Inside a yarn hardness tester, a carriage on the measuring shaft carries a capacitive scale past a circuit board. 3,000 a year are needed. Heights are from the carriage's lower end, depths from the shaft's axis.

- Shaft: 3.03 mm across, gripped by the carriage. A 6 mm flange on it supports the carriage at 0; a 4.8 mm spring presses down at 26 mm.
- Channel: 8 mm wide with 2.2 mm corner radii, floor 3.5 mm behind the axis, end at 29 mm. The carriage rises 3 mm and stops there; otherwise it mustn't rub.
- Slot in the channel's floor: 4.6 mm wide, from 21 to 32 mm, 1.5 mm deep, available to stop rotation.
- Board: 4 mm in front. The scale's face must run 0.35 mm from it and never touch.
- Scale: 7.5 x 21.5 x 0.8 mm, with 1.5 mm holes countersunk to 2.3 mm, at 21.75 mm on the centre line and at 4.75 mm, 1.2 mm left of it seen from the board.
- Load: 13.5 N lengthwise. No oil.

The scale must face the board at a fixed gap while nothing drags. I let the shaft alone carry the slider: it is 7.6 mm wide, 0.2 mm clear of the channel on each side and at the floor.

A 4.4 mm fin in the slot stops it turning. Its 0.1 mm of play each side, 4.7 mm from the axis, allows 1.2 degrees of twist. At the scale's edge that is 0.08 mm, so 0.27 mm, less the shaft's slight play in its bushes, still separates it from the board.

It is moulded in acetal, which slides dry and can be hot staked; 3,000 a year pays for the tool. Two pegs are staked flush in the scale's countersinks, and their offset lets it fit only one way round.

The back is hollowed to 1.2 mm walls, since a solid block would sink and bow the scale's seat. Two 2.3 mm end walls grip the shaft, in a bore reamed after moulding for a true fit. The thinnest section, about 21 mm², carries 13.5 / 21 = 0.6 MPa.

The part in CadQuery (millimetres):

```python
"""Slider. The origin is on the shaft's axis at mid-length, 13 mm above the lower end; the board is toward -Y."""

import cadquery as cq

SHAFT_D = 3
SLIDER_L, SLIDER_WALL, SLIDER_END, SLIDER_PLAY = 26, 1.2, 2.3, 0.2  # carried by the shaft, clear of channel and board
FIN_PLAY, FIN_H = 0.2, 1.4  # a fin in a slot of the frame keeps the scale facing the board
SCALE_L = 21.5
SCALE_T = 0.8
SCALE_GAP = 0.35
PEG_D, PEG_HEAD_D, PEGS = 1.5, 2.3, [(0, 8.75), (-1.2, -8.25)]  # the scale fits one way only
FRAME_FRONT = -4
CHANNEL_W = 8
CHANNEL_FLOOR = 3.5
CHANNEL_R = 2.2
FIN_SLOT_W = 4.6
WALL = 2
PLAY = 0.15


def level(y):
    """The plane at depth y, seen from the front."""
    return cq.Workplane("XZ", origin=(0, y, 0))


def turned(*corners):
    """A round piece from the corners of its half section: diameter and height."""
    return cq.Workplane("XZ").polyline([(d / 2, z) for d, z in corners]).close().revolve(360, (0, 0, 0), (0, 1, 0))


width, back, seat = CHANNEL_W - 2 * SLIDER_PLAY, CHANNEL_FLOOR - SLIDER_PLAY, FRAME_FRONT + SCALE_GAP + SCALE_T
peg = turned((0, 0), (PEG_D, 0), (PEG_D, SCALE_T - (PEG_HEAD_D - PEG_D) / 2), (PEG_HEAD_D, SCALE_T), (0, SCALE_T))

plan = cq.Sketch().rect(width, SLIDER_L).vertices().fillet(CHANNEL_R - SLIDER_PLAY).reset()
slider = level(0).placeSketch(plan).extrude(-FRAME_FRONT - SCALE_GAP, taper=0.6)
slider = slider.union(level(0).placeSketch(plan).extrude(-back, taper=0.6))

# the scale lies between two lands
slider = slider.cut(level(seat).rect(CHANNEL_W, SCALE_L + 2 * PLAY).extrude(WALL))

# hot staking swells the pegs in the scale's holes and heads them flush in its countersinks
slider = slider.union(level(seat).pushPoints(PEGS).eachpoint(lambda loc: peg.val().moved(loc), True))

pocket = (
    cq.Sketch()
    .rect(width - 2 * SLIDER_WALL, SLIDER_L - 2 * SLIDER_END)
    .vertices()
    .fillet(0.8)
    .reset()
)
slider = slider.cut(level(back).placeSketch(pocket).extrude(back - seat - SLIDER_WALL, taper=1))

fin = (
    level(back)
    .center(0, (SLIDER_L - SLIDER_END) / 2)
    .slot2D(FIN_SLOT_W - FIN_PLAY, SLIDER_END - 2 * SLIDER_PLAY)
    .extrude(-FIN_H)
)
slider = slider.union(fin)

slider = slider.cut(cq.Workplane("XY").circle(SHAFT_D / 2).extrude(SLIDER_L, both=True))

result = slider
```
